The robot's camera arm is raised by a small hydraulic cylinder. Its rear eye sits between two of these lugs on a steel rail. Datum is the eye's pin axis. The pin is 16 mm; the eye is 20 wide and the lugs' inner faces stand 21 apart. The rail's surface lies 19.8 below the axis. A 12.7 bar on the rail ends 26 ahead of the axis and leads the thrust on to the arm's pivot, so your part should meet it.

The cylinder has a 25 mm bore and its oil is relieved at 60 bar. It points aft, 11 degrees above level when the arm is down and 79 when it is up. Its barrel is 35 across, wider than the gap, and begins 20 from the pin. 24 a year, outdoors and in sludge.

Sixty bar on a 25 mm bore is 2.9 kN, so each lug takes 1.5 kN at 19.8 mm above the rail. On a foot 42 long and 9.53 thick that bends it at only about 10 MPa, and the pin bears at under 10 MPa. Strength does not decide the shape; the swinging barrel does.

The barrel is wider than the gap and sweeps over the lug's rear and top, 20 mm from the pin. I keep the lug to 16 mm behind and above the axis and round the upper corners to 14. No point in the barrel's path then reaches more than 17 mm from the pin, which leaves 3 mm.

The foot runs forward to 26 ahead, where it meets the bar and is welded to it and to the rail. The front edge slopes back from there to the top. The lug is laser-cut from 304 plate. The program draws the 16 mm hole finished; the laser cuts it at 15, and it is bored and reamed to 16 in line with its twin after welding, since welding would otherwise leave the two out of line.

The part in OpenSCAD (millimetres):

```openscad
// Ram lug, drawn at its place in the robot: the pin's axis is at y = 56, z = 321, ahead is -y, up is +z, and x = 0 is the middle of the plate.

$fn = 96;

T6 = 6.35;
T10 = 9.53;
DECK_Z = 279;
DECK_TOP = DECK_Z + T6;
ARM_PIN = 16;
RAM_BASE = [56, 321];
RAIL_Z = DECK_TOP + T10;
RAIL_TOP = RAIL_Z + T6;

y = RAM_BASE[0];
z = RAM_BASE[1];
corner_r = 14;
top = z + 16;
lean = atan2(10, top - RAIL_TOP);  // front edge, from the vertical

// Points on an arc about c, from angle a to angle b.
function arc(c, r, a, b, n = 32) =
    [for (i = [0:n]) let (t = a + (b - a) * i / n) c + r * [cos(t), sin(t)]];

module outline() {
    polygon(concat(
        [[y - 26, RAIL_TOP], [y + 16, RAIL_TOP]],
        arc([y + 16 - corner_r, top - corner_r], corner_r, 0, 90),
        arc([y - 16 + corner_r * tan((90 - lean) / 2), top - corner_r],
            corner_r, 90, 180 - lean)
    ));
}

rotate([90, 0, 90])
    linear_extrude(height = T10, center = true)
        difference() {
            outline();
            translate(RAM_BASE) circle(d = ARM_PIN);
        }
```
